- Presses the outer seal of a 415 V transformer bushing. Oil inside the porcelain must not escape along the stem.
- Datum: the porcelain's ground end face, flat to 38 mm diameter, with a 14 mm hole. Porcelain chips if metal bears on it.
- A brass stem, 12 mm thick, passes through the hole and carries 223 A. It is plain at the seal and has an M12 thread further out.
- The seal is a flat rubber ring, 34 x 11 x 2 mm, stretched onto the stem and squeezed to 1.6 mm. It must not creep outwards over the years.
- An M12 brass nut, 18 mm across flats, pushes from outside with 5 kN, kept up by springs at the stem's other end.
- Oil to 100 °C and 40 kPa inside; rain outside. The stem lies level.
- Four to a transformer: 1,200 a year.

A nut alone would press only the middle of the rubber and let the rest squeeze out. The cap spreads the 5 kN over the whole ring: 5,000 N / 825 mm² is about 6 MPa.

A rim holds the rubber in. It is 35 mm inside and 1.2 mm deep. With the ring at 1.6 mm, the rim stays 0.4 mm clear of the porcelain, and between stem, rim and porcelain there is room for 1,358 mm³. A 34 mm ring holds 1,626 mm³: a sixth of the rubber would be forced out under the rim or into the porcelain's hole, which the seal must not do. So I ask the seal's designer for a ring of 31 x 11 x 2 mm. Its 1,319 mm³ fits: at 1.6 mm it covers 825 mm² round the stem and is 34.6 mm across, just inside the rim. Creep through the 0.4 mm gap is still to be tested. The outside is 38 mm, the width of the ground flat.

The flange is 5 mm thick. A 28 mm boss adds 3 mm under the nut, where the load enters. The 12.5 mm bore passes the stem with 0.25 mm a side, which keeps the rim centred on the seal.

I turn it from C360 brass, the same metal family as stem and nut, so rain starts no corrosion between them.

The model, in CadQuery:

```python
"""LV cap. Z runs outward along the stem from the recess floor, which lies 1.6 mm outside the porcelain's end face."""

import cadquery as cq

LV_CAP, LV_CAP_BORE, LV_CAP_RECESS = [(38, -1.2, 5), (28, 5, 8)], 12.5, (35, -1.2, 0)


def stepped(steps):
    """Half the section of a turned piece, or of its bore."""
    points = [(0, steps[0][1])]
    for d, start, end in steps:
        points += [(d / 2, start), (d / 2, end)]
    points.append((0, steps[-1][2]))
    return cq.Workplane("XZ").polyline(points).close()


outside = LV_CAP
bore = [LV_CAP_RECESS, (LV_CAP_BORE, 0, LV_CAP[-1][2])]
low = 0.5
high = 0.5

result = (
    stepped(outside)
    .revolve(360, (0, 0), (0, 1))
    .faces("<Z")
    .edges()
    .chamfer(low)
    .faces(">Z")
    .edges()
    .chamfer(high)
    .cut(stepped(bore).revolve(360, (0, 0), (0, 1)))
)
```
